The yoke of a thumb prosthesis swings on this part, which also ends the swing.

Measured from the post's step, z = 0, on the swivel's axis:
- Post 7.42 mm across and 10.05 mm long; it must grip this part.
- The yoke runs on two bronze bushes of 9 mm bore, 8.8 mm over their flanges, and needs 0.15 mm of end play. The lower flange is 11.2 mm across.
- A cap bears on the upper end.
- The yoke's stop tooth is 22° wide, centred on 66° from the forward direction in mid-swing. It spans radius 6.9 to 8 mm, and its lower face is at z 0.375. It must stop 30° each way.
- Underneath is a nylon boss that needs the load spread forward and back.

Loads: 10.4 N m of tilt, and 3.1 N m against a stop. Sweat, washing and grease. 300 a year.

A running surface and a steel stop in one piece call for hard metal: 420 stainless, milled and hardened, with bore and journal ground, then blackened. The journal is ground to 8.96 mm, 0.04 mm under the bushes' bore. The 7.4 mm bore presses on the post by 0.02 mm, which swells the journal's 0.78 mm wall by up to 0.016 mm across. About 0.024 mm of play is then left, and the yoke still runs free.

Total length is 10.25 mm and the collar is 1.3 mm thick. The 8.95 mm between collar and end gives the 0.15 mm of play, so both faces are cut in one set-up.

The collar grows into a toe reaching 9.5 mm forward and a horn of 7.7 mm radius behind, which press on the nylon over a wide base. The notch between them runs from 25° to 107°: 82° less the tooth's 22° leaves 60° of swing. Its root corners, 1.05 mm in radius, stay inside the tooth's 6.9 mm, so the flanks meet flat. At 3.1 N m they carry about 430 N.

CAD program (OpenSCAD, mm):

```openscad
// Swivel sleeve. The foot stands on the post's step at z = 0.

$fn = 96;

SWIVEL = 30;  // each way
FLANGE_T = 0.3;
// of every bore, seat and shaft end; press fits take the flatter angle
LEAD_IN = 0.3;
LEAD_ANGLE = 30;
SMALL_CORNER_R = 1.05;
HEAD_TOP = 7.5;
HEAD_UNDER = 3.5;
POST_D = 7.4;
// the journal takes the tilt of a pinch before the cap is touched
JOURNAL_D = 9;
JOURNAL_PLAY = 0.04;
SWIVEL_END_PLAY = 0.15;
// the sleeve's foot; its toe stands on the nylon boss ahead of the post
COLLAR_R = 5.9;
COLLAR_T = 1.3;
TOE_L = 9.5;
TOE_W = 7.5;
TOE_R = 1.5;
// and its horn behind the post
HORN_R = 7.7;
HORN_TO = 230;
HUB_H = 4.6;
RECESS_DEPTH = 0.4;
STOP_ANGLE = 66;
STOP_HALF = 11;

LEAD_FLARE = LEAD_IN * tan(LEAD_ANGLE);
RECESS_FLOOR = HEAD_TOP - RECESS_DEPTH;
HUB_END = HEAD_UNDER - HUB_H;
COLLAR_TOP = HUB_END - FLANGE_T - SWIVEL_END_PLAY / 2;
SLEEVE_END = RECESS_FLOOR + FLANGE_T + SWIVEL_END_PLAY / 2;
COLLAR_SEAT = COLLAR_TOP - COLLAR_T;
SLEEVE_L = SLEEVE_END - COLLAR_SEAT;
NOTCH_FROM = STOP_ANGLE - STOP_HALF - SWIVEL;
NOTCH_TO = STOP_ANGLE + STOP_HALF + SWIVEL;
THROUGH = 40;  // longer than any piece is thick

module sector(r, start, end) {
    steps = ceil($fn * (end - start) / 360);
    polygon(concat(
        [[0, 0]],
        [for (i = [0 : steps])
            let (a = start + (end - start) * i / steps)
            r * [cos(a), sin(a)]]
    ));
}

// A hole from z = 0 up, with a lead-in at its lower mouth.
module bore(d, length) {
    r = d / 2;
    rotate_extrude()
        polygon([
            [0, -LEAD_IN],
            [r + 2 * LEAD_FLARE, -LEAD_IN],
            [r, LEAD_IN],
            [r, length],
            [0, length]
        ]);
}

module toe() {
    toe_edge = TOE_L * tan(NOTCH_FROM);
    offset(r = TOE_R) offset(delta = -TOE_R)
        polygon([
            [0, 0],
            [0, toe_edge - TOE_W],
            [TOE_L, toe_edge - TOE_W],
            [TOE_L, toe_edge]
        ]);
}

// Collar, toe and horn, with the notch for the yoke's stop tooth.
module sleeve_foot() {
    // rounds the inner corners where toe and horn leave the collar
    offset(r = -SMALL_CORNER_R) offset(delta = SMALL_CORNER_R)
        union() {
            circle(COLLAR_R);
            sector(HORN_R, NOTCH_TO, HORN_TO);
            toe();
        }
}

module journal() {
    r = (JOURNAL_D - JOURNAL_PLAY) / 2;
    rotate_extrude()
        polygon([
            [0, 0],
            [r, 0],
            [r, SLEEVE_L - LEAD_IN],
            [r - LEAD_IN, SLEEVE_L],
            [0, SLEEVE_L]
        ]);
}

module sleeve() {
    difference() {
        union() {
            journal();
            linear_extrude(height = COLLAR_T) sleeve_foot();
        }
        bore(POST_D, THROUGH);
    }
}

sleeve();
```
